A press post slides up and down in round bushes and must not turn. This part stops it.

- It stands upright, 37 mm from the post's axis, between a base plate and a block whose facing sides are 112 mm apart.
- Both have a 5.5 mm hole on its axis, for an M5 screw from outside.
- A lined bush on the post's foot, 12 mm inside and 20 mm long, slides along it over 46 mm, 25 times a minute.
- The punches hang up to 150 mm from the post; the closer-fitting one has 0.75 mm of clearance all round.
- A person leaning on them with 50 N puts about 200 N sideways on the bush.
- A spring lifts the block, and this part holds it down with 130 N.
- Damp air, no regular greasing. 200 a year.

Any play at this rod grows fourfold at the punches, since 150 / 37 = 4. I grind it to 11.95 mm. The 0.05 mm of play then lets the punches swing about 0.1 mm either way, well within their 0.75 mm.

The full diameter runs the whole 112 mm, so the flat ends sit square on plate and block. Each end is tapped M5, which also holds the block down against its 130 N.

Taken as simply supported, 200 N in the middle gives 200 × 112 / 4 = 5,600 N mm and 33 MPa, with about 0.03 mm of bending. Bright 304 bar is strong enough for that and does not rust in damp air, where rust would wear the bush's lining. The ends are faced and tapped on the lathe before grinding.

The model, in OpenSCAD:

```openscad
// Guide rod.

$fn = 96;

PITCH = 0.8;  // M5
LEAD_IN = 0.4;
RUN = 0.05;
FOOT_H = 35;
FLOOR_T = 6;
FLOOR_Z = FOOT_H + FLOOR_T;
GUIDE_D = 12;
BLOCK_Z = 153;
ROD_L = BLOCK_Z - FLOOR_Z;
EPS = 0.01;


// A blind hole along z from 0.
module hole(d, depth) {
    translate([0, 0, -EPS])
        cylinder(d = d, h = depth + EPS);
}


// Blind threads for a screw that goes in so far: tapped two pitches, and drilled four and a half pitches, past its tip.
module tapped(size, pitch, screwed) {
    hole(size, screwed + 2 * pitch);
    hole(size - pitch, screwed + 4.5 * pitch);
}


// A turned body along z from 0, with every outer corner chamfered.
module turned(d, length, edge = LEAD_IN) {
    r = d / 2;
    rotate_extrude()
        polygon([
            [0, 0],
            [r - edge, 0],
            [r, edge],
            [r, length - edge],
            [r - edge, length],
            [0, length]
        ]);
}


difference() {
    turned(GUIDE_D - RUN, ROD_L);
    tapped(5, PITCH, 10);
    translate([0, 0, ROD_L])
        mirror([0, 0, 1])
            tapped(5, PITCH, 11.5);
}
```
